This arm joins a welding robot's shoulder and elbow axes, 580 mm apart, and stands beside the robot's mid-plane. Depths are from that plane.

- Shoulder reducer: output face at 92 mm, 140 mm spigot, nine M12 on a 100 mm circle in three groups; fixed drum ends at 68. Inside the hub, the reducer's fixed flange, 189 mm across, reaches 74, its screw heads 82 and its 160 mm body 86.
- Elbow reducer: face at 67 mm, 105 mm spigot, six M10 on a 64 mm circle; housing ends at 60.
- Steel discs, 130 and 90 mm, lie under the screw heads. Both reducers hold grease.
- Peak torque: 1,950 N m at the shoulder, 410 at the elbow.
- A 42 mm cable sleeve passes from shoulder to elbow. Its clip plate, with M5 screws at 74 × 88 mm, sits on the inner side 315 mm up.
- The elbow's 25 mm buffer, 54 mm ahead of and 76 above its axis, depth 62 to 85, must be stopped 2.5° beyond −80° and +145° from home, where the forearm is square to this arm; plus lifts it.
- At home, with this arm upright, a zeroing key with two sliding 4 mm pins, 40 mm apart, joins each hub to the housing beside it, at the rear. The housings' holes are then 12 mm above the shoulder and elbow axes, at depths of 52 and 40.
- 300 yearly.

The cable sleeve needs a hollow arm, and a closed box is also the stiffest shape for its weight. So this is a cored sand casting in A356: a beam 142 mm wide and 77 mm thick, with 8 mm side walls. The shoulder's peak torque stresses it to about 17 MPa.

Hubs of 218 and 150 mm surround the reducers' outputs and stop 2 mm short of the fixed housings. Behind each output is an 18 mm web with a milled seat for the steel disc, an O-ring groove and a central grease drain. During milling, the drains also hold the casting down.

Two drop-shaped windows in the outer face let the sleeve in and out, and give a straight way to the reducer screws. A 60 × 76 mm hatch behind the clip plate opens the beam for the clip. Two cast lugs beside the upper hub meet the buffer at its end positions. A 4 mm reamed hole in each hub serves for zeroing.

CAD program (FreeCAD, mm):

```python
"""Lower arm. The origin is where the shoulder axis meets the robot's mid-plane; x runs ahead, z up to the elbow, and depths run toward -y."""

import math
import FreeCAD as App
import Part
from FreeCAD import Vector

ARM_L = 580
DRAFT = 1.3  # degrees, on all castings
SLOPE = math.tan(math.radians(DRAFT))
LEAD = 0.6  # lead-in of seats and spigots
RV_80N = {"od": 189, "out_d": 140, "out_z": 42}
RV_20E = {"out_d": 105, "out_z": 35}
CORD = 2.5
GROOVE = (3.2, 1.9)  # width and depth for O-rings on a face, squeezed 24%
HUB_RING = 42
BUFFER_D = 25
ZERO_D, ZERO_DEPTH, ZERO_ALONG, ZERO_ACROSS = 4, 7, 32, 24
SHOULDER_ZERO_Y = -68
ELBOW_ZERO_Y = -56
HUB_R = 109
SHOULDER_SEAT = -50
BEAM_W, BEAM_BACK, BEAM_FRONT, ALLOY_WALL = 142, -102, -178, 8
TOP_HUB_R, HUB_BLEND = 75, 90
HUB_FACE, TOP_HUB_FACE = -70, -62
ARM_FRONT = [(-125, -148), (130, BEAM_FRONT), (465, BEAM_FRONT), (670, -118)]  # z, y
ARM_BACK = [(670, -88), (500, -88), (400, BEAM_BACK + 1), (230, BEAM_BACK + 1), (140, -92), (-125, -92)]
ARM_EDGE = 8
WINDOW, TOP_WINDOW = (66, 112, 21), (46, -84, 13)  # radius at the hub, place and radius of the tip
WINDOW_Y = -116  # where the windows open into the hollow
SHOULDER_OUT, SHOULDER_WEB = SHOULDER_SEAT - RV_80N["out_z"], -110
BEAM_FLOOR = -110
SHOULDER_OUT_PCD, SHOULDER_SPREAD = 100, 32  # three groups of three screws
ELBOW_SEAT, ELBOW_WEB, ELBOW_OUT_PCD = -32, -85, 64
ELBOW_OUT = ELBOW_SEAT - RV_20E["out_z"]
HUB_PLATE_D = 130
TOP_HUB_PLATE_D = 90
CLAMP_Z = 315
CLAMP_PITCH = (74, 88)
CLAMP_WINDOW = (60, 76)
ELBOW_BUFFER = (54, 76)
ELBOW_RANGE, OVERRUN = (-80, 145), 2.5  # degrees from home; the buffer meets a lug so far past each end
STOP_LUG, STOP_LUG_Y = [(66, 0), (100, 0), (100, 12), (48, 40)], -65  # on the beam's inner side: outward from the elbow axis, and back from the face that meets the buffer
X = Vector(1, 0, 0)
Y = Vector(0, 1, 0)
CLEAR = {10: 11, 12: 13.5}


def ring(pcd, count, start=0):
    return [(pcd / 2 * math.cos(a), pcd / 2 * math.sin(a)) for a in (math.radians(start + 360 * k / count) for k in range(count))]


def corners(length, width):
    return [(a * length / 2, b * width / 2) for a, b in ((1, 1), (-1, 1), (-1, -1), (1, -1))]


def rod(d, y0, y1, x=0, z=0):
    """A cylinder along y, from y0 up to y1."""
    return Part.makeCylinder(d / 2, y1 - y0, Vector(x, y0, z), Y)


def cone(r0, r1, y0, y1, z=0):
    """A cone along y, from y0 up to y1."""
    return Part.makeCone(r0, r1, y1 - y0, Vector(0, y0, z), Y)


def contour(arcs, y):
    """A closed wire at y, of arcs (x, z, radius, first and last angle) and the straight lines between them."""
    def point(x, z, r, angle):
        a = math.radians(angle)
        return Vector(x + r * math.cos(a), z + r * math.sin(a), 0)

    edges = []
    for (x, z, r, first, last), after in zip(arcs, arcs[1:] + arcs[:1]):
        edges.append(Part.makeCircle(r, Vector(x, z, 0), Vector(0, 0, 1), min(first, last), max(first, last)))
        start, end = point(x, z, r, last), point(*after[:4])
        if start.distanceToPoint(end) > 1e-5:
            edges.append(Part.makeLine(start, end))
    wire = Part.Wire(edges)
    wire.Placement = App.Placement(Vector(0, y, 0), App.Rotation(X, 90))
    return wire


def across(outline, near, far):
    """An outline in x and z drawn with draft from the parting at the beam's back to y = near, and the other way to y = far."""
    sections = [contour(outline(abs(y - BEAM_BACK) * SLOPE), y) for y in (near, BEAM_BACK, far)]
    return Part.makeLoft(sections, True, True)


def rounded(points, radius, inset=0):
    """The corner arcs of a convex, counterclockwise polygon."""
    arcs = []
    for k, (x, z) in enumerate(points):
        before, after = points[k - 1], points[(k + 1) % len(points)]
        a = math.atan2(z - before[1], x - before[0])
        b = math.atan2(after[1] - z, after[0] - x)
        turn = (b - a) % (2 * math.pi)
        t = radius * math.tan(turn / 2)
        cx = x - t * math.cos(a) - radius * math.sin(a)
        cz = z - t * math.sin(a) + radius * math.cos(a)
        first = math.degrees(a) - 90
        arcs.append((cx, cz, radius - inset, first, first + math.degrees(turn)))
    return arcs


def drop(r, reach, tip, z=0):
    """Two circles and their tangents; the small one lies reach further along z."""
    a, turn = math.degrees(math.asin((r - tip) / abs(reach))), 0 if reach > 0 else 180
    return [(0, z, r, turn + 180 - a, turn + 360 + a), (0, z + reach, tip, turn + a, turn + 180 - a)]


def rim_of(solid, direction):
    """The edges round the faces that look one way."""
    edges = []
    for f in solid.Faces:
        u0, u1, v0, v1 = f.ParameterRange
        if f.normalAt((u0 + u1) / 2, (v0 + v1) / 2).dot(direction) > 0.9:
            edges.extend(f.Edges)
    return [e for e in edges if sum(e.isSame(other) for other in edges) == 1]


def zero_hole(y, z, r):
    """In a rim of that radius round the joint's axis."""
    mouth = math.sqrt(r ** 2 - ((ZERO_ACROSS - ZERO_D) / 2) ** 2)
    return Part.makeCylinder(ZERO_D / 2, ZERO_DEPTH, Vector(-mouth, y - ZERO_ALONG / 2, z - ZERO_ACROSS / 2), X)


def seat(d, depth, y, z):
    """A bore down from y, and its lead-in."""
    return [rod(d, y - depth, y, 0, z), cone(d / 2, d / 2 + LEAD, y - LEAD, y, z)]


def groove(y, z):
    """In a face, for an O-ring."""
    width, depth = GROOVE
    middle = HUB_RING + CORD
    return rod(middle + width, y - depth, y, 0, z).cut(rod(middle - width, y - depth - 1, y + 1, 0, z))


def arm_outline(inset):
    x, blend = BEAM_W / 2 + HUB_BLEND, HUB_BLEND + inset
    low = math.sqrt((HUB_R + 0.5 + HUB_BLEND) ** 2 - x ** 2)
    top = math.sqrt((TOP_HUB_R + 0.5 + HUB_BLEND) ** 2 - x ** 2)
    a, b = math.degrees(math.atan2(low, x)), math.degrees(math.atan2(top, x))
    return [
        (0, 0, HUB_R + 0.5 - inset, 180 - a, 360 + a),
        (x, low, blend, 180 + a, 180),
        (x, ARM_L - top, blend, 180, 180 - b),
        (0, ARM_L, TOP_HUB_R + 0.5 - inset, -b, 180 + b),
        (-x, ARM_L - top, blend, b, 0),
        (-x, low, blend, 0, -a),
    ]


def arm_profile(inset, back):
    """The arm seen from the front, drawn out across its width."""
    points = [Vector(-150, y + inset, z) for z, y in ARM_FRONT] + [Vector(-150, y, z) for z, y in back]
    part = Part.Face(Part.makePolygon(points + points[:1])).extrude(Vector(300, 0, 0))
    bends = [e for e in part.Edges if abs(e.CenterOfMass.x) < 0.01 and abs(e.CenterOfMass.y - BEAM_FRONT - inset) < 0.01]
    return part.makeFillet(60, bends)


def stop_lug(limit, inset):
    """Seen from the side."""
    ahead = 1 if limit > 0 else -1
    a = math.atan2(ELBOW_BUFFER[1], ELBOW_BUFFER[0]) + math.radians(limit + ahead * OVERRUN)
    points = []
    for r, back in STOP_LUG[::ahead]:
        v = ahead * (BUFFER_D / 2 - (STOP_LUG_Y - BEAM_BACK) * SLOPE / 2 + back)
        points.append((r * math.cos(a) - v * math.sin(a), ARM_L + r * math.sin(a) + v * math.cos(a)))
    return rounded(points, 3, inset)


def arm_body():
    body = across(arm_outline, BEAM_FRONT - 5, -80).common(arm_profile(0, ARM_BACK))
    body = body.makeFillet(ARM_EDGE, rim_of(body, -Y))
    for r, z, y in ((HUB_R, 0, HUB_FACE), (TOP_HUB_R, ARM_L, TOP_HUB_FACE)):
        body = body.fuse(cone(r - 0.2, r - 0.2 - (y - BEAM_BACK) * SLOPE, BEAM_BACK, y, z))
    for limit in ELBOW_RANGE:
        body = body.fuse(across(lambda inset: stop_lug(limit, inset), BEAM_BACK - 3, STOP_LUG_Y))
    return body.removeSplitter()


BEAM_WALL = BEAM_BACK + 1 - BEAM_FLOOR
SHOULDER_SCREWS = [p for k in (-1, 0, 1) for p in ring(SHOULDER_OUT_PCD, 3, 180 + k * SHOULDER_SPREAD)]
ARM_CUTS = [
    groove(SHOULDER_OUT, 0),
    groove(ELBOW_OUT, ARM_L),
    # pilot of the shoulder reducer
    *seat(RV_80N["out_d"], 4, SHOULDER_OUT + 4, 0),
    # pilot of the elbow reducer
    *seat(RV_20E["out_d"], TOP_HUB_FACE - ELBOW_OUT, TOP_HUB_FACE, ARM_L),
    # shoulder screw holes
    *[rod(CLEAR[12], SHOULDER_WEB, SHOULDER_OUT, x, z) for x, z in SHOULDER_SCREWS],
    # elbow screw holes
    *[rod(CLEAR[10], ELBOW_WEB, ELBOW_OUT, x, ARM_L + z) for x, z in ring(ELBOW_OUT_PCD, 6)],
    # clamp threads
    *[rod(5, BEAM_FLOOR, BEAM_FLOOR + BEAM_WALL, x, CLAMP_Z + z) for x, z in corners(*CLAMP_PITCH)],
    zero_hole(SHOULDER_ZERO_Y, 0, HUB_R),
    zero_hole(ELBOW_ZERO_Y, ARM_L, TOP_HUB_R),
    # seat of the shoulder plate
    rod(HUB_PLATE_D + 1, SHOULDER_WEB - 2, SHOULDER_WEB),
    # seat of the elbow plate
    rod(TOP_HUB_PLATE_D + 1, ELBOW_WEB - 2, ELBOW_WEB, 0, ARM_L),
]
DRAIN_BOSS, DRAIN_POCKET = (16, 2), (26, 6)  # across, and high or deep; the pocket's sides lean, and at the reducer's face it is 23.7 across


def arm_room():
    """The hollow of beam and hubs, and the two windows."""
    floor = [(670, -96), (500, -96), (400, BEAM_FLOOR), (200, BEAM_FLOOR), (140, SHOULDER_WEB - 2), (-125, SHOULDER_WEB - 2)]
    room = across(lambda inset: arm_outline(ALLOY_WALL + inset), BEAM_FRONT - 5, -80)
    room = room.common(arm_profile(ALLOY_WALL, floor))
    room = room.makeFillet(3, rim_of(room, -Y))
    room = room.fuse(rod(2 * (TOP_HUB_R - 11), ELBOW_WEB - 18, ELBOW_WEB - 2, 0, ARM_L))
    for shape in (drop(*WINDOW), drop(*TOP_WINDOW, ARM_L)):
        room = room.fuse(Part.Face(contour(shape, WINDOW_Y)).extrude(Vector(0, -90, 0)))
    return room.removeSplitter()


def skirt_room():
    """In the lower hub, round the reducer's flange and screws."""
    r, deep = RV_80N["od"] / 2 + 3.5, HUB_FACE - SHOULDER_OUT - 4
    return [
        cone(r, r + 0.5, HUB_FACE + 3 - deep, HUB_FACE + 1),
        cone(r - 3, r, HUB_FACE - deep, HUB_FACE + 3 - deep),
    ]


def drain_pockets():
    """They gather the grease behind each reducer."""
    r, deep = DRAIN_POCKET[0] / 2, DRAIN_POCKET[1]
    return [cone(r - 2, r, y - deep, y + 8, z) for y, z in ((SHOULDER_OUT, 0), (ELBOW_OUT, ARM_L))]


def clamp_window():
    points = [(x, CLAMP_Z + z) for x, z in corners(*CLAMP_WINDOW)]
    return Part.Face(contour(rounded(points, 7), BEAM_BACK + 1)).extrude(Vector(0, -BEAM_WALL, 0))


arm = arm_body()
for tool in [arm_room(), *skirt_room(), *drain_pockets(), clamp_window(), *ARM_CUTS]:
    arm = arm.cut(tool)
arm = arm.removeSplitter()
for web, z in ((SHOULDER_WEB, 0), (ELBOW_WEB, ARM_L)):
    arm = arm.fuse(rod(DRAIN_BOSS[0], web - DRAIN_BOSS[1], web, 0, z)).removeSplitter()
# grease drains
for web, z in ((SHOULDER_WEB, 0), (ELBOW_WEB, ARM_L)):
    arm = arm.cut(rod(10, web - DRAIN_BOSS[1], web - DRAIN_BOSS[1] + 14, 0, z))

result = arm.removeSplitter()
Part.show(result)
```
